A spring contact in vacuum, receiving the centre pin of a miniature coaxial cable. Positions are from the flange's sealing face, with the chamber at -z.

- Pin: 0.76 mm, entering from -z, gripped without tools.
- Fixed to the end of a 1.5 mm conductor at z = 4.4, after all furnace work is done.
- Lies in an alumina guide: 1.8 bore up to z = 3.5, 2.3 beyond. The guide's tip is at z = -3.6 and may shift 0.2 towards +z; the contact must never stand in front of it.
- Bakes at 450 °C with no pin in it, and must still grip afterwards.
- No trapped gas; 2 A.
- 300 a year.

The grip has to outlive the bake, which softens copper spring alloys. Nickel alloy 625 keeps its strength, and the rod is cold drawn for a high yield. It is turned and drilled, wire-cut, then gilded over nickel.

One slit, 0.5 mm wide and 6.4 long, makes two fingers. The grip is 0.65 mm, so the pin spreads each finger by about 0.07 mm. Stress at the root is 3 × 205 000 × 0.07 × 0.27 / 5.9² = 330 MPa, far below the rod's 1100. A lead-in of 30 degrees a side opens the mouth to 1.05 mm.

The fingers are 1.5 mm outside, with 0.15 mm a side to open in the guide. Behind them a 2.2 mm barrel fits the wider bore closely and slips 2.5 mm over the conductor to a stop. Three weld spots hold it and leave the joint vented.

The tip is at z = -3.3, still 0.1 mm behind the guide when that shifts.

The part in CadQuery (millimetres):

```python
"""Nose socket."""

from math import radians, tan
import cadquery as cq

SEAT_PLAY = 0.05
NOSE_MOUTH_Z = -3.6
PIN_D = 1.5
PIN_FROM = 4.4
SOCKET_D, SOCKET_LAP, GRIP_L = 2.2, 2.5, 0.65
LEAD_IN, LEAD_ANGLE = 0.2, 30  # a side; with these slits a pin would lock only at a friction over 0.85
LEAD_L = LEAD_IN / tan(radians(LEAD_ANGLE))
NOSE_SOCKET_D, NOSE_SOCKET_BORE_D, NOSE_GRIP_D, NOSE_SLIT_W, NOSE_SLIT_L = 1.5, 0.85, 0.65, 0.5, 6.4
SET_BACK = 0.3
NOSE_TIP_Z = NOSE_MOUTH_Z + SET_BACK
NOSE_STEP_Z = PIN_FROM - 0.4

wall = [
    # outside, from the tip up
    (NOSE_SOCKET_D / 2, NOSE_TIP_Z),
    (NOSE_SOCKET_D / 2, NOSE_STEP_Z),
    (SOCKET_D / 2, NOSE_STEP_Z),
    (SOCKET_D / 2, PIN_FROM + SOCKET_LAP),
    # bore, from the top down to the lead-in
    ((PIN_D + SEAT_PLAY) / 2, PIN_FROM + SOCKET_LAP),
    ((PIN_D + SEAT_PLAY) / 2, PIN_FROM),
    (NOSE_SOCKET_BORE_D / 2, PIN_FROM),
    (NOSE_SOCKET_BORE_D / 2, NOSE_TIP_Z + GRIP_L),
    (NOSE_GRIP_D / 2, NOSE_TIP_Z + GRIP_L),
    (NOSE_GRIP_D / 2, NOSE_TIP_Z + LEAD_L),
    (NOSE_GRIP_D / 2 + LEAD_IN, NOSE_TIP_Z),
]

# two fingers
slit = (
    cq.Workplane("XY", origin=(0, 0, NOSE_TIP_Z))
    .box(NOSE_SLIT_W, 2 * SOCKET_D, NOSE_SLIT_L, centered=(True, True, False))
)

result = (
    cq.Workplane("XZ")
    .polyline(wall)
    .close()
    .revolve(360, (0, 0, 0), (0, 1, 0))
    .cut(slit)
)
```
